The front of our robot's torso is a 3 mm ABS shell, split level at a height of 1,088 mm. The chest above is fixed; the belly below comes off for paper changes. I want a part that stays with the chest, backs the joint so the belly lines up, and holds its upper magnet.

From the torso's axis, the shell's inside at the split is a full oval whose sides lean in 3° toward the front, |x/(146.7 − 0.052y)|^2.47 + |y/146|^2.47 = 1, y forward; follow the shells' surface above and below. Other strips cover the side seams from 16 mm forward of the axis rearwards.

The belly carries a steel disc, 16 × 1.5, centred at height 1,078, with its front 145.75 forward. It meets a 10 × 3 disc magnet, 0.1 mm short of touching. Somebody may lean on the belly there with 75 N. One per robot, 100 a year.

The part is a curved strip that has to follow a formed shell closely, with a magnet pocket on its inside. At 100 a year a mould for it would not pay, so it is printed in PA12 powder, which needs no supports and no draft.

The strip is 3 mm thick and 26 mm tall, centred on the split. About half is bonded inside the chest, with 0.1 mm for the adhesive, and the other half stands behind the belly, which rests on it when somebody leans there. The ends stop 18 mm forward of the axis, 2 mm short of the side strips.

A 22 mm boss holds the magnet and hangs a little below the strip. Its front recess is 18 mm wide, so the 16 mm steel disc drops in with 1 mm to spare all round and roughly centres the belly. Behind that, a 10.2 mm pocket takes the magnet, which is bonded in. About 2 mm of nylon remains behind it.

CAD program (build123d, mm):

```python
"""Chest lip. Bonded in the chest's lower edge; the belly closes on it, and on its magnet. Forward is -y here, and z is the height."""

import functools
import math
from bisect import bisect
from itertools import accumulate
from build123d import *

WALL = 3
MAGNET = (10, 3)
STRIKE = (16, 1.5)
STRIKE_GAP = 0.25  # from the belly's inside to the front of its steel disc
BOND = 0.1
LAP_T = 3
TORSO = [(912, 132, 145, 120, 2.15), (975, 133, 146, 120, 2.15), (1005, 136, 147, 120, 2.2), (1050, 146, 149, 121, 2.35), (1100, 150, 149, 120, 2.5), (1130, 150, 147, 119, 2.6),
         (1175, 150, 135, 115, 2.6), (1225, 151, 116, 107, 2.6), (1255, 152, 101, 97, 2.6), (1280, 152, 87, 85, 2.6), (1300, 150, 73, 72, 2.6), (1311, 141, 63, 63, 2.6),
         (1319, 122, 54, 54, 2.6), (1323, 96, 48, 48, 2.6)]
TORSO_TOP = 1322
TORSO_DRAFT = 3  # sides and top lean toward the front and the back
SCREEN_Y = -143
SCREEN_Z = 1175
SCREEN_TILT = 18
SCREEN_DEEP = 16.5
BELLY_TOP, BELLY_MAGNETS, LIP_HALF = 1088, (971, 1078), 13  # the belly parts from the chest under the screen's lower edge
SIDE_LAP = (990, 1235, -16, 20)
BACK_Y, BACK_Z, BACK_TILT = 111, 1126, 5  # flat panel in the back
UP, DOWN = (Align.CENTER, Align.CENTER, Align.MIN), (Align.CENTER, Align.CENTER, Align.MAX)
sin, cos, tan = (lambda a, f=f: f(math.radians(a)) for f in (math.sin, math.cos, math.tan))


def beside(line, d):
    """The line that runs d to the left of this one; the radii of its corners follow."""
    points = [Vector(*c[:2]) for c in line]
    lefts = [Vector(0, 0, 1).cross(b - a).normalized() for a, b in zip(points, points[1:])]
    out = []
    for corner, here, a, b in zip(line, points, lefts[:1] + lefts, lefts + lefts[-1:]):
        p = here + (a + b) * (d / (1 + a.dot(b)))
        out.append((p.X, p.Y, corner[2] - math.copysign(1, a.cross(b).Z) * d) if len(corner) > 2 else (p.X, p.Y))
    return out


def block(x0, x1, y0, y1, z0, z1, mode=Mode.ADD):
    with Locations(((x0 + x1) / 2, (y0 + y1) / 2, (z0 + z1) / 2)):
        Box(x1 - x0, y1 - y0, z1 - z0, mode=mode)


def facing(point, normal=(0, 0, 1)):
    """A seat: the place where a hole enters a face, with z pointing out of it."""
    return Location(Plane(point, z_dir=normal))


def pegs(places, d, start, end, mode=Mode.ADD):
    with Locations(*(at * Pos(0, 0, start) for at in places)):
        Cylinder(d / 2, end - start, align=UP, mode=mode)


def cut_off(at, keep=Keep.TOP):
    """Cuts the part along the xy plane of a place."""
    with Locations(at):
        Box(2000, 2000, 1000, align=DOWN if keep == Keep.TOP else UP, mode=Mode.SUBTRACT)


def even(rows, count):
    """Rows at even steps, on curves that pass through the given ones and never overshoot them."""
    steps = [math.hypot(b[0] - a[0], max(abs(v - u) for u, v in zip(a[1:], b[1:]))) for a, b in zip(rows, rows[1:])]
    rates = [[(v - u) / h for u, v in zip(a, b)] for a, b, h in zip(rows, rows[1:], steps)]
    slopes = [rates[0], *([2 * p * q / (p + q) if p * q > 0 else 0 for p, q in zip(a, b)] for a, b in zip(rates, rates[1:])), rates[-1]]
    out = []
    for i in range(count):
        s, k = i * sum(steps) / (count - 1), 0
        while k < len(steps) - 1 and s > steps[k]:
            s, k = s - steps[k], k + 1
        t, h = s / steps[k], steps[k]
        out.append([(1 + 2 * t) * (1 - t) ** 2 * a + t * (1 - t) ** 2 * h * p + t * t * (3 - 2 * t) * b + t * t * (t - 1) * h * q for a, b, p, q in zip(rows[k], rows[k + 1], slopes[k], slopes[k + 1])])
    return out


def between(line, z):
    """The radius of a line (radius, height) at a height."""
    k = min(max(bisect([c[1] for c in line], z), 1), len(line) - 1)
    (r0, z0), (r1, z1) = line[k - 1][:2], line[k][:2]
    return r0 + (r1 - r0) * (z - z0) / (z1 - z0)


SCREEN_AT = Pos(0, SCREEN_Y, SCREEN_Z) * Rot(90 - SCREEN_TILT, 0, 0)
CHEST_FLAT = SCREEN_AT * Pos(0, 0, -SCREEN_DEEP)
BACK_FLAT = Pos(0, BACK_Y, BACK_Z) * Rot(0, 0, 180) * Rot(90 - BACK_TILT, 0, 0)
BACK_PANEL = Rot(0, 0, 180) * BACK_FLAT  # the same, in the back shell's own frame


@functools.cache
def torso_rows(inset):
    """Rows of the torso at even steps, inset square to its surface."""
    fine = even(TORSO, 233)
    wide, front, back = (beside([(row[k], row[0]) for row in fine], inset) for k in (1, 2, 3))
    levels = [z for _, z in wide[:-1]] + [TORSO[-1][0] - inset]
    fuller = [n + inset * (1 - 2 ** (1 / n - 0.5)) * n * n / math.log(2) * 2 / (half + deep) for _, half, deep, _, n in fine]  # keeps the wall even at the corners
    return [(z, wide[k][0], between(front, z), between(back, z), fuller[k]) for k, z in enumerate(levels)][::8]


def torso_section(z, half, deep, n, past):
    """Half a section, full by n, that leans in by the draft and flares on past the parting."""
    lean, turns = deep * tan(TORSO_DRAFT), [k * 180 / 400 for k in range(401)]
    rise = [abs(sin(t)) ** (2 / n) if 0 < t < 180 else 0 for t in turns]
    fine = [Vector((half - lean * r) * math.copysign(abs(cos(t)) ** (2 / n), cos(t)), -deep * r, z) for t, r in zip(turns, rise)]
    run = [0, *accumulate((b - a).length for a, b in zip(fine, fine[1:]))]
    spots = [(bisect(run, s := run[-1] * k / 16) - 1, s) for k in range(1, 16)]
    points = [fine[0], *(fine[i] + (fine[i + 1] - fine[i]) * ((s - run[i]) / (run[i + 1] - run[i])) for i, s in spots), fine[-1]]
    ways = [Vector(-lean, way * deep, 0).normalized() * (run[-1] / 16) for way in (-1, 1)]
    curve = Edge.make_spline(points, ways, parameters=list(range(17)), scale=False)
    return Wire([curve, *Wire.make_polygon([fine[-1], (-half - past / 5, past, z), (half + past / 5, past, z), fine[0]], close=False).edges()])


@functools.cache
def torso_body(side, inset):
    """The front or the rear half, facing -y, with its flat panel."""
    column, flat = (2, CHEST_FLAT) if side == "front" else (3, BACK_PANEL)
    with BuildPart() as half:
        add(Solid.make_loft([torso_section(row[0], row[1], row[column], row[4], 10 + inset) for row in torso_rows(inset)]))
        cut_off(Pos(0, 0, TORSO_TOP - inset) * Rot(TORSO_DRAFT, 0, 0), Keep.BOTTOM)
        cut_off(flat * Pos(0, 0, -inset), Keep.BOTTOM)
    return half.part


CHEST_FRONT = [(deep, z) for z, _, deep, *_ in TORSO]
BELLY_SEATS = [facing((0, WALL + STRIKE_GAP - between(CHEST_FRONT, z), z), (0, 1, 0)) for z in BELLY_MAGNETS]  # inside the belly, for the strikes
MAGNET_BACK = STRIKE[1] + BOND + MAGNET[1]

seat = BELLY_SEATS[1:]
with BuildPart() as lip:
    add(torso_body("front", WALL + BOND))
    block(-200, 200, -200, SIDE_LAP[2] - 2, BELLY_TOP - LIP_HALF, BELLY_TOP + LIP_HALF, Mode.INTERSECT)
    add(torso_body("front", WALL + BOND + LAP_T), mode=Mode.SUBTRACT)
    pegs(seat, STRIKE[0] + 6, 0.5, MAGNET_BACK + 2)
    pegs(seat, STRIKE[0] + 2, -1, STRIKE[1] + 0.3, Mode.SUBTRACT)
    pegs(seat, MAGNET[0] + 0.2, 0, MAGNET_BACK + 0.05, Mode.SUBTRACT)

result = lip.part
```
